Design the spring of a child's running foot, 1,000 a year, which carries 1,619 N from the ground to the leg while rolling from 25° back to 20° forward, outdoors. Positions are in mm from the vertical bolt axis (x forward) and the ground (z up): a round seat 48 across sits on top at z = 191, over a bonded sleeve 16.4 across and 10.95 long on the bolt axis, which must end 0.05 short of the spring's lower face, and a 3 mm dowel stands 5 deep at x = 17. Below, a sole with a 127 radius tread centred on (25, 127) bears on the spring along a 118.9 radius about (31, 132), grips its upper face on a 115 radius about (34, 132) between walls 55.4 apart, and stops its tip in a round pocket near x = 60; the spring may reach 115 behind the bolt, and must survive 3,500 N on flat ground within about 250 g.

The seat is above the sole and the spring needs length, so the blade is a C: a flat arm, a bend of 54 mm inside radius, a straight shank and the sole's sweep. Steel of this size would be far too heavy. I use carbon/epoxy prepreg, laid on a mandrel and cured under pressure, with 113 GPa in bending and 1.1% break strain.

The back is 7.6 mm thick: 6 × 1,619 × 123 / (113,000 × 51.2 × 7.6²) = 0.36%. The foot of the shank is 6.2 mm and reaches 0.43% when leaning forward, so the blade should break near 4,100 N. Plies end one by one toward a 3.2 mm tip.

The arm is 11 mm thick, which leaves the sleeve its 0.05 mm only on paper: 55 cured plies vary by about 3%, or 0.3 mm. A sleeve that stands proud leaves the arm unclamped, and one too short lets the bolt's pull rest on resin, which creeps. Facing cannot lengthen a 10.95 mm sleeve for a thick arm, so the sleeve must change: turn it 11.4 mm long, measure each arm at the hole, and face the sleeve's lower end to leave it 0.05 mm shorter than that arm before bonding. The sleeve's hole is 16.5 mm, for a bond line, with a countersunk mouth. The blade widens from 49 mm at the arm to 55 at the sole. The tip's corners are rounded to 19 mm for the pocket, and the long edges to 0.8 mm.

The part in CadQuery (millimetres):

```python
"""Blade."""

import math
import cadquery as cq

BLADE_TOP = 191
ARM_T = 11
BACK_T = 7.6
SOLE_T = 3.9  # at the sweep's lowest point
TAPER = 3  # the underside's centre lies this far behind the sweep's: 6.2 thick at the foot of the shank, 3.2 at the tip
BEND_R = 54
BEND = (-40, BLADE_TOP - ARM_T - BEND_R)
BLEND_R = 80  # outside, where the short plies of the top arm run out
SWEEP = (34, 132)
SWEEP_R = 115
TOP_W = 49
SOLE_W = 55
BLADE_EDGE = 0.8
TIP_CORNER = 19
SLEEVE_HOLE = 16.5
LEAD_IN = 0.5
DRILL_POINT = 118
SEAT_T = 5
DOWEL_L = 8
ARM_DOWEL_X = 17
DOWEL_UP = DOWEL_L - SEAT_T  # the dowel stands this far up into the seat
DOWEL_SLIP = 3.05
TREAD_R = 127
TREAD = (25, TREAD_R)
CAP_AT, CAP_RISE = 4, 9.5
CAP_L = 32
CAP_WALL = 3


def tan(degrees):
    return math.tan(math.radians(degrees))


def on(centre, radius, angle):
    """The point (x, z) of a curve at that angle."""
    return centre[0] + radius * math.sin(math.radians(angle)), centre[1] - radius * math.cos(math.radians(angle))


def arc(centre, radius, start, end):
    """The middle and the end of an arc."""
    return on(centre, radius, (start + end) / 2), on(centre, radius, end)


def shank_angle(bend_r, sweep, sweep_r):
    """Where the straight shank touches the bend and the sweep."""
    dx, dz = sweep[0] - BEND[0], sweep[1] - BEND[1]
    return math.degrees(math.atan2(dz, dx) - math.asin((sweep_r - bend_r) / math.hypot(dx, dz)))


def facing(centre, radius, angle):
    """A plane that touches a curve: x toward the toe, z toward the curve's centre."""
    x, z = on(centre, radius, angle)
    return cq.Plane((x, 0, z), (math.cos(math.radians(angle)), 0, math.sin(math.radians(angle))), (centre[0] - x, 0, centre[1] - z))


FAR = 300
ARM_UNDER = BLADE_TOP - ARM_T
BACK_R = BEND_R + BACK_T
UNDER, UNDER_R = (SWEEP[0] - TAPER, SWEEP[1]), SWEEP_R + SOLE_T
SHANK_IN, SHANK_OUT = shank_angle(BEND_R, SWEEP, SWEEP_R), shank_angle(BACK_R, UNDER, UNDER_R)
BLEND_ANGLE = -180 + math.degrees(math.acos((BLEND_R - BEND_R - ARM_T) / (BLEND_R - BACK_R)))
BLEND = on(BEND, BACK_R - BLEND_R, BLEND_ANGLE)
CAP = cq.Plane(facing(TREAD, TREAD_R, CAP_AT).origin, facing(TREAD, 1, CAP_RISE).xDir, facing(TREAD, 1, CAP_RISE).zDir)
CAP_FRONT = cq.Plane(CAP.origin + CAP.xDir * CAP_L, (0, 1, 0), CAP.xDir)
DOWEL_DOWN = DOWEL_L - DOWEL_UP


def blade_side():
    """The laminate seen from the side, running on past its trimmed tip."""
    return (
        cq.Workplane("XZ")
        .moveTo(BEND[0], ARM_UNDER)
        .lineTo(TOP_W, ARM_UNDER)
        .lineTo(TOP_W, BLADE_TOP)
        .lineTo(BLEND[0], BLADE_TOP)
        .threePointArc(*arc(BLEND, BLEND_R, -180, BLEND_ANGLE))
        .threePointArc(*arc(BEND, BACK_R, BLEND_ANGLE, SHANK_OUT))
        .lineTo(*on(UNDER, UNDER_R, SHANK_OUT))
        .threePointArc(*arc(UNDER, UNDER_R, SHANK_OUT, 2 * CAP_RISE))
        .lineTo(*on(SWEEP, SWEEP_R, 2 * CAP_RISE))
        .threePointArc(*arc(SWEEP, SWEEP_R, 2 * CAP_RISE, SHANK_IN))
        .lineTo(*on(BEND, BEND_R, SHANK_IN))
        .threePointArc(*arc(BEND, BEND_R, SHANK_IN, -180))
        .close()
    )


def blade_blank():
    """The cured laminate before it is drilled."""
    flare = (SOLE_W - TOP_W) / 2 / (BLADE_TOP - SWEEP[1] + UNDER_R)

    def edge(z):
        return TOP_W / 2 + (BLADE_TOP - z) * flare, z

    # it widens evenly from the top arm down to the sole
    width = (
        cq.Workplane("YZ")
        .polyline([(-edge(0)[0], 0), edge(0), edge(FAR), (-edge(FAR)[0], FAR)])
        .close()
        .extrude(FAR, both=True)
    )
    # round end of the top arm
    round_end = (
        cq.Workplane("YZ")
        .polyline([edge(BLADE_TOP + 1), edge(ARM_UNDER - 1), (2 * TOP_W, ARM_UNDER - 1), (2 * TOP_W, BLADE_TOP + 1)])
        .close()
        .revolve(180, (0, 0, 0), (0, -1, 0))
    )
    past_tip = cq.Workplane(CAP_FRONT).workplane(offset=-CAP_WALL).rect(2 * FAR, 2 * FAR).extrude(FAR)

    blank = blade_side().extrude(SOLE_W, both=True).intersect(width).cut(round_end).cut(past_tip)
    blank = (
        blank.faces(cq.selectors.ParallelDirSelector(CAP_FRONT.zDir))
        .edges()
        .sort(lambda e: e.Length())[:2]
        .fillet(TIP_CORNER)
    )
    # the rims of the skins, without the lines across the blade where one skin runs into the next
    return (
        blank.faces()
        .filter(lambda f: f.geomType() != "CONE" and f.BoundingBox().ylen > TOP_W - 1)
        .edges()
        .filter(lambda e: e.geomType() != "LINE" or e.BoundingBox().ylen < TOP_W - 1)
        .fillet(BLADE_EDGE)
    )


# 55 plies at the bolt, 38 round the back, 31 at the foot of the shank and 16 at the tip; they break at 1.1% of strain.
# The plies are drawn as one solid
blade = (
    blade_blank()
    .copyWorkplane(cq.Workplane("XY", origin=(0, 0, BLADE_TOP)))
    .pushPoints([(0, 0)])  # for the sleeve
    .cskHole(SLEEVE_HOLE, SLEEVE_HOLE + 2 * LEAD_IN, 90, depth=ARM_T)
)

# dowel hole, ahead of the bolt and so out of the spring
dowel_hole = (
    cq.Workplane("XZ", origin=(ARM_DOWEL_X, 0, BLADE_TOP))
    .polyline([
        (0, 0),
        (0, -DOWEL_DOWN - DOWEL_SLIP / 2 / tan(DRILL_POINT / 2)),
        (DOWEL_SLIP / 2, -DOWEL_DOWN),
        (DOWEL_SLIP / 2, 0),
    ])
    .close()
    .revolve(360, (0, 0, 0), (0, 1, 0))
)

result = blade.cut(dowel_hole)
```
